In each hinge of a printer's legs, two 5 × 16 × 5 mm bearings sit against the two faces of a 2 mm thick plastic shoulder with a 14 mm bore, and this part keeps their inner rings, 8.5 mm in outside diameter, at the right distance. An M5 screw through both bearings clamps the stack with about 3 kN; the rings must end up about 1.9 mm apart, set at assembly by a 5 × 10 mm steel shim, 0.3 to 0.7 mm thick and nominally 0.5 mm, which lies on one side of the part. It mustn't touch the outer rings or shields, the shim has to stay centred while the hinge is put together, and 18 parts are needed a year.

With the nominal shim, 1.4 mm remains between shim and ring. A plain washer of that length would do the spacing, but it would drop off centre during assembly, and so would the shim.

So the part has a 13.2 mm rim that centres it in the 14 mm bore. On one side, a cup 10.2 mm wide and 0.2 mm deep holds the shim; even the thinnest, at 0.3 mm, stands proud of it. On the other side, a hub 8 mm across and 0.4 mm high touches only the inner ring and keeps the rim off the outer one. The 5.5 mm bore clears the screw.

On the hub's 26.5 mm², 3 kN gives 113 MPa, well below the yield of 6061-T6; plastic would creep.

It is turned from bar. Cup floor and hub are cut in one chucking, so they are parallel and the bearings aren't tilted.

The model, in CadQuery:

```python
"""Hinge spacer."""

import cadquery as cq

M5_CLEAR = 5.5
LINK_T = 12
BEARING_T = 5
SHIM_T = 0.5
PRELOAD = 0.05  # the hinge screw draws each inner ring in by this much, onto spacer and shim, which takes up the bearing's play
SPACER_D, SPACER_HUB, SPACER_CUP, SPACER_CUP_D = 13.2, 0.4, 0.2, 10.2  # its rim centres it in the shoulder, and its cup holds the shim
SPACER_L = LINK_T - 2 * (BEARING_T + PRELOAD) - SHIM_T
LAND_D = 8

spacer = (
    cq.Workplane("XY")
    .circle(LAND_D / 2)
    .extrude(SPACER_HUB)
    .faces(">Z")
    .workplane()
    .circle(SPACER_D / 2)
    .extrude(SPACER_L + SPACER_CUP - SPACER_HUB)
    .faces(">Z")
    .workplane()
    .cboreHole(M5_CLEAR, SPACER_CUP_D, SPACER_CUP)
)

result = spacer
```
